- Where a wheel fork is bolted under the travelling frame of a loading robot, the frame's thin-walled beam needs a seat. This part is that seat.
- Beam above: box tube 150 mm wide with 6 mm walls.
- Fork below: top plate 300 mm along the rail by 236 across, with four holes for M16 at 220 x 194 mm, centred on the beam. Its screws come from below.
- Shims between seat and fork level the wheels, so the face must be flat.
- Loads: 18 kN upward from the wheel; 5.7 kN sideways at the rail, 291 mm below the seat's face.
- Needed: 240 a year. Outdoors, painted.

The wheel's load must reach both walls of the tube and not its thin floor between them. I take a 20 mm S235 plate of 300 x 236 mm, the same outline as the fork's top, and weld it under the tube. It stands out 43 mm on each side.

The side load tips the fork with 5.7 x 0.291 = 1.66 kN m. Over the 194 mm between screw rows that is 8.6 kN a row. The screws stand 22 mm outside the tube's wall, so the plate bends with 8,600 x 22 / 20,000 = 9.5 MPa.

Stress would allow a thinner plate; the 20 mm give each M16 a thread longer than its diameter. The threads go right through, since they lie beside the tube and the screw ends come out free.

The plate is laser-cut. Its threads are made in a jig after the frame is welded, so that welding can't shift the pattern.

CAD program (FreeCAD, mm):

```python
"""Bogie pad. Spans both webs of the tube."""

import FreeCAD as App
import Part
from FreeCAD import Vector

CARRIER_LENGTH = 300
CARRIER_PLATE = (236, 20)
CARRIER_SCREWS = (220, 194)


def corners(size):
    return [(i * size[0] / 2, j * size[1] / 2) for i, j in ((-1, -1), (1, -1), (1, 1), (-1, 1))]


def carrier_plate(thickness):
    width = CARRIER_PLATE[0]
    blank = Part.makeBox(CARRIER_LENGTH, width, thickness, Vector(-CARRIER_LENGTH / 2, -width / 2, 0))
    upright = [e for e in blank.Edges if abs(e.CenterOfMass.z - thickness / 2) < 1e-6]
    return blank.makeFillet(12, upright)


def tapped(body, spots, size, depth):
    """Through holes, drawn at the thread's outer diameter."""
    cutters = [Part.makeCylinder(size / 2, depth + 2, Vector(x, y, -1)) for x, y in spots]
    return body.cut(cutters)


pad = carrier_plate(CARRIER_PLATE[1])
pad = tapped(pad, corners(CARRIER_SCREWS), 16, CARRIER_PLATE[1])

result = pad
Part.show(result)
```
